Two 1.5 mm plastic shells form a drone's body and meet at a level seam, their rims 2 mm apart; this piece stays on the lower shell, guides the upper one home from inside and backs a sponge strip 4 mm high that reaches 4 mm in from the outer skin. With x aft and y sideways from the body's centre, the skin passes (-76, 229), (-118, 207) and (-162, 186) mm, leans inward on average about 13° over the first 8 mm below the seam and 9° over the first 8 mm above it, and is free of arm flares between 100° and 141° from +x. The opposite flank is the mirror image, rain runs down outside, the only load is the push of closing the shells, and 120 are needed a year.

The piece has to follow a double curve closely and hold a soft strip, with almost no load. I print it in PA12, which needs no tool for the curve.

The section is a channel open to the outside. Its groove is 4 mm high and its floor lies 4.1 mm in from the skin, so the sponge sits against it. Flanges reach 8 mm above and below the seam's middle, which laps each rim by 7 mm. They taper to 1.2 mm at their edges.

Both flanges follow the lower shell's lean with 0.1 mm of play. The upper shell leans less, so it slides over freely. Because the section is the same above and below, the piece turned over fits the opposite flank, and one shape serves both.

It runs from 101° to 139°, just short of the flares.

CAD program (CadQuery, mm):

```python
"""Fore lip."""

import math
import cadquery as cq

WAIST = 393
BELLY = 327
SHELL, SEAM = 1.5, 2
CROWN = cq.Vector(70, 0, 488)
HULL = [(-274, 0, -262, 0, 449, -258, 0, 338, -185, 0),
        (-269, 55, -257, 52, 448, -253, 52, 338, -183, 40),
        (-254, 102, -245, 98, 447, -242, 97, 338, -178, 76),
        (-233, 138, -225, 132, 447, -222, 129, 338, -170, 106),
        (-203, 166, -197, 158, 448, -194, 153, 337, -155, 127),
        (-162, 186, -158, 177, 450, -156, 171, 334, -130, 138),
        (-118, 207, -114, 197, 452, -112, 191, 332, -96, 144),
        (-76, 229, -72, 219, 453, -70, 209, 332, -62, 147),
        (-38, 253, -36, 244, 453, -35, 235, 333, -30, 149),
        (0, 264, 0, 256, 454, 0, 248, 335, 0, 150),
        (38, 255, 36, 246, 454, 35, 238, 333, 32, 150),
        (78, 243, 76, 233, 454, 75, 222, 332, 70, 150),
        (120, 242, 118, 231, 453, 117, 221, 332, 110, 150),
        (158, 250, 156, 239, 451, 155, 230, 334, 148, 152),
        (190, 245, 186, 236, 450, 184, 230, 335, 176, 154),
        (205, 219, 201, 213, 451, 200, 209, 331, 198, 157),
        (223, 194, 222, 190, 454, 221, 189, 329, 222, 162),
        (258, 190, 257, 186, 455, 256, 186, 329, 252, 166),
        (300, 176, 296, 171, 452, 296, 171, 329, 280, 152),
        (330, 110, 324, 106, 456, 324, 106, 329, 300, 95),
        (336, 0, 330, 0, 464, 330, 0, 329, 305, 0)]
CONTOURS = {1: (0, 0.03, 0.06, 0.1, 0.15, 0.22, 0.3, 0.4, 0.5, 0.58, 0.65, 0.71, 0.76, 0.8, 0.84, 0.87, 0.9, 0.93, 0.96, 0.98, 1),
            -1: (0, 0.03, 0.06, 0.1, 0.14, 0.18, 0.23, 0.29, 0.36, 0.44, 0.52, 0.6, 0.67, 0.73, 0.79, 0.84, 0.88, 0.92, 0.95, 0.98, 1)}
GASKET_T = 4
GASKET_W = 4
LIP_LAP, LIP_WALL, LIP_PLAY = 8, 1.2, 0.1
FORE_LIP = (101, 139)


def polar(radius, angle):
    return radius * math.cos(math.radians(angle)), radius * math.sin(math.radians(angle))


def both_sides(half):
    """A whole outline from its half on +y."""
    return [(x, -y) for x, y in half] + half[::-1]


def rib(row, flank, side):
    """The fuselage's profile at one station, from the waist to the crown (side 1) or to the flat belly (side -1):
    the poles and weights of a rational Bezier curve."""
    x, y, z = row[2:5] if side > 0 else row[5:8]
    waist, edge = cq.Vector(row[0], flank * row[1], WAIST), cq.Vector(x, flank * y, z)
    rise = cq.Vector(waist.x + (edge.x - waist.x) / 5, waist.y + (edge.y - waist.y) / 5, WAIST + side * 22)
    if side > 0:
        out = cq.Vector(edge.x - CROWN.x, edge.y, 0)
        return [waist, rise, edge, out * 0.62 + CROWN, out * 0.06 + CROWN], [1, 1, 7, 1.5, 1]
    flat = cq.Vector(row[8], flank * row[9], BELLY)
    return [waist, rise, edge, (flat + cq.Vector(edge.x, edge.y, BELLY + 2)) * 0.5, flat], [1, 1, 3, 1, 1]


def along(poles, weights, t):
    """The point at t on a rational Bezier curve, and the way the curve runs there."""
    poles = [p * w for p, w in zip(poles, weights)]
    while len(poles) > 2:
        poles = [a * (1 - t) + b * t for a, b in zip(poles, poles[1:])]
        weights = [a * (1 - t) + b * t for a, b in zip(weights, weights[1:])]
    (a, b), (u, v) = poles, weights
    return (a * (1 - t) + b * t) * (1 / (u * (1 - t) + v * t)), b * (1 / v) - a * (1 / u)


def hull(side, wall=0.0):
    """Half of the fuselage, lofted through contours round its ribs; with wall, the room inside."""
    ribs = [rib(row, 1, side) for row in HULL[::-1]] + [rib(row, -1, side) for row in HULL[1:-1]]
    contours = []
    for t in CONTOURS[side]:
        spots, ahead = zip(*[along(poles, weights, t) for poles, weights in ribs])
        inward = [(b - a).cross(d).normalized() * -side for a, b, d in zip(spots[-1:] + spots, spots[1:] + spots[:1], ahead)]
        if t == 0:
            inward = [cq.Vector(n.x, n.y, -side) for n in inward]
        elif t == 1:
            inward = [cq.Vector(0, 0, -side) for n in inward]
        points = [p + n * wall for p, n in zip(spots, inward)]
        spline = cq.Edge.makeSpline(points, periodic=True, parameters=list(range(len(ribs) + 1)))
        contours.append(cq.Wire.assembleEdges([spline]))
    return cq.Solid.makeLoft(contours)


def hull_radius(room, angle, z):
    """How far the room reaches from the centre at this angle and height."""
    ray = cq.Edge.makeLine(cq.Vector(0, 0, z), cq.Vector(*polar(500, angle), z))
    return max(math.hypot(v.X, v.Y) for v in ray.intersect(room).Vertices())


def seam_lip(start, end, stations=9):
    """Glued inside the lower rim, it laps inside the upper one and guides it home. Its groove holds the sponge strip."""
    lower, upper = hull(-1, SHELL), hull(1, GASKET_W)
    groove = GASKET_T / 2
    sections = []
    for k in range(stations):
        angle = start + (end - start) * k / (stations - 1)
        tip, rim = (hull_radius(lower, angle, WAIST - height) - LIP_PLAY for height in (LIP_LAP, groove))
        floor = hull_radius(upper, angle, WAIST + SEAM / 2) - LIP_PLAY
        half = [(floor, groove), (rim, groove), (tip, LIP_LAP), (tip - LIP_WALL, LIP_LAP), (floor - LIP_WALL, groove + LIP_WALL)]
        points = [cq.Vector(*polar(x, angle), y) for x, y in both_sides(half)]
        sections.append(cq.Wire.makePolygon(points, close=True))
    return cq.Workplane(obj=cq.Solid.makeLoft(sections))


result = seam_lip(*FORE_LIP)
```
